The cutting head of a sewer crawler comes off as a unit, and this plate is its rear face. 60 a year. Datum: the axis of the 76 mm suction duct, which passes through.

- Frame plate behind, 9.5 mm thick: it bears from 44 mm below to 76 mm above, 132 mm either side. Four M10 × 20 screws come through it at ±104, 22 below and 50 above. Two 12 mm pins, 20 mm long, sit at ±104, 14 above; they stay in your plate.
- Welded in front: a hood with its roof 128 above and 264 wide, and two ribs 53 to 58 either side, from 76 above upward.
- Four rods for a sonar, held by M5 screws from behind: ±44 at 135 above, ±34 at 113 above.
- Leads with 21 mm plugs cross 97 above, at −89, 0 and 89.

Lifting pulls up with 1,200 N, 163 mm ahead of the joint.

I cut it from 12.7 mm 316 plate, since the hood and ribs are welded to it. That thickness gives an M10 × 20 screw 10.5 mm of thread after the frame plate, and grips 12.7 mm of each pin, leaving 7.3 mm to locate.

Lifting tries to open the joint at the bottom, with 1,200 × 0.163 = 196 N m about the frame plate's top edge. The lower screws, 98 mm from it, take about 930 N each, or 16 MPa.

The outline is 264 mm wide and runs from 44 below to 142 above the duct, just past the upper sonar rods. A slot 78 mm wide straddles the duct and is open below. Three windows of 50 × 34 mm with 10 mm corners pass the plugs and leave the ribs standing on solid metal.

The threads and the 11.97 mm press holes for the pins are finished after welding, so heat doesn't shift the joint.

The model, in FreeCAD:

```python
"""Head plate, lying on its rear face at z = 0 with its front upward. x runs across the crawler and y up it; the duct's axis, the brief's datum, is at x = 0, y = 88."""

import FreeCAD as App
import Part
from FreeCAD import Vector

T12 = 12.7
CLEAR = {3: 3.4, 4: 4.5, 5: 5.5, 6: 6.6, 8: 9, 10: 11}
LEFT, RIGHT = 1, -1
SIDES = (LEFT, RIGHT)
FRAME_IN = 132
FRAME_BOTTOM = 44
MODULE_BOLTS, MODULE_PINS = [(s * 104, z) for s in SIDES for z in (66, 138)], [(s * 104, 102) for s in SIDES]
PIN_PRESS = 11.97
DUCT_Z = 88
DUCT_PASS = 78
HEAD_TOP = 230
LEAD_WINDOW = (50, 34, 10)
LEAD_WINDOWS = (-89, 0, 89)
SONAR_Z = 230
SONAR_RODS = [(s * y, z) for s in SIDES for y, z in ((44, -7), (34, -29))]
EYE_Z = 185


def drilled(shape, places, d, depth):
    """A hole at each place, going down its z."""
    return shape.cut([Part.makeCylinder(d / 2, depth, place, Vector(0, 0, -1)) for place in places])


def top(points, z):
    return [Vector(x, y, z) for x, y in points]


def bulkhead(high, low=FRAME_BOTTOM, duct=DUCT_Z):
    """The plate's outline in x and y, as wide as the frame plate, with a slot open below that straddles the duct."""
    r = DUCT_PASS / 2
    sides = Part.makePolygon([
        Vector(-r, duct, 0),
        Vector(-r, low, 0),
        Vector(-FRAME_IN, low, 0),
        Vector(-FRAME_IN, high, 0),
        Vector(FRAME_IN, high, 0),
        Vector(FRAME_IN, low, 0),
        Vector(r, low, 0),
        Vector(r, duct, 0),
    ])
    arc = Part.Arc(Vector(r, duct, 0), Vector(0, duct + r, 0), Vector(-r, duct, 0)).toShape()
    return Part.Face(Part.Wire(sides.Edges + [arc]))


def lead_window(x, y):
    width, height, radius = LEAD_WINDOW
    box = Part.makeBox(width, height, T12, Vector(x - width / 2, y - height / 2, 0))
    corners = [e for e in box.Edges if e.BoundBox.ZLength > T12 / 2]
    return box.makeFillet(radius, corners)


# The module face: four bolts, two pins and windows for the leads
plate = bulkhead(HEAD_TOP).extrude(Vector(0, 0, T12))
plate = plate.cut([lead_window(y, EYE_Z) for y in LEAD_WINDOWS])
plate = drilled(plate, top(MODULE_BOLTS, T12), 10, T12)
plate = drilled(plate, top(MODULE_PINS, T12), PIN_PRESS, T12)
plate = drilled(plate, top([(y, SONAR_Z + z) for y, z in SONAR_RODS], T12), CLEAR[5], T12)

result = plate
Part.show(result)
```
